Two steel wedges of a wafer lift slide 10 mm along an aluminium table, each guided on its outer side by a preloaded row of rollers that presses it inward, and this part must hold their rear ends apart. Their inner faces are parallel and 80 mm apart, a distance that an aluminium yoke sets at the front to 0.015 mm and that must stay matched from 20 °C to the 80 °C of a vacuum bake. The part lies square between the wedges, which are 5.5 mm thick, with its middle 3 mm above the table; with the wedges fully forward a platform stands 3.5 mm ahead of that middle, and its raised rear part, 9 mm above the table there, sinks 0.3 mm for each 1 mm that they slide back; 20 are needed a year.

The rollers keep their preload only if front and rear spacing grow together. So the part is of the same metal as the yoke and the table, 6061-T6. A rod of stainless 304 would end up 80 x (23 - 17) x 10⁻⁶ x 60 = 0.029 mm shorter than the yoke in the bake, about twice the tolerance on the wedges' spacing.

It is a plain round rod, turned, with both ends faced square to a length of 80 mm, because the end faces set the distance. The ±0.3 mm of ISO 2768-m would be 20 times the yoke's 0.015 mm, so each rod is made to fit its own yoke: the yoke's spacing is measured, and the rod's second end is faced until the length is within 0.015 mm of it, with both at room temperature. Rod and yoke then stay together as a pair. At 5 mm across it leaves 0.5 mm to the table below and, with the wedges fully forward, 1 mm to the platform in front. Its top, at 5.5 mm, stays clear of the platform's rear part, which sinks no lower than 9 - 3 = 6 mm.

An M2 screw through each wedge pulls it against the rod's end. The screws are vented, as the holes are blind and would trap air in the vacuum. The threads are 6 mm deep, and 1.5 mm of metal remains round them.

CAD program (FreeCAD, mm):

```python
"""Tie. Drawn upright: its axis is z and its middle the origin; in use it lies level, with that middle 3 mm above the table."""

import FreeCAD as App
import Part
from FreeCAD import Vector

PITCH = {2: 0.4, 3: 0.5, 4: 0.7, 6: 1}
RAIL_W = 5.5
GAP = 1
LIFT_GUIDE = 46
WEDGE_X = LIFT_GUIDE - (GAP + RAIL_W) / 2
WEDGE_IN = WEDGE_X - RAIL_W / 2
TIE_D = 5
TIE_THREAD = 6


def bore(d, depth, point, way):
    """A drill that goes in at the point, on a face that looks that way."""
    return Part.makeCylinder(d / 2, depth, point, -way)


def tapped(m, depth, point, way):
    """A blind thread, drilled three pitches deeper."""
    thread = bore(m, depth, point, way)
    drill = bore(m - PITCH[m], depth + 3 * PITCH[m], point, way)
    return thread.fuse(drill)


# The length is faced to within 0.015 of the spacing measured on the rod's own yoke
tie = Part.makeCylinder(TIE_D / 2, 2 * WEDGE_IN, Vector(0, 0, -WEDGE_IN))
for s in (-1, 1):
    tie = tie.cut(tapped(2, TIE_THREAD, Vector(0, 0, s * WEDGE_IN), Vector(0, 0, s)))

result = tie.removeSplitter()
Part.show(result)
```
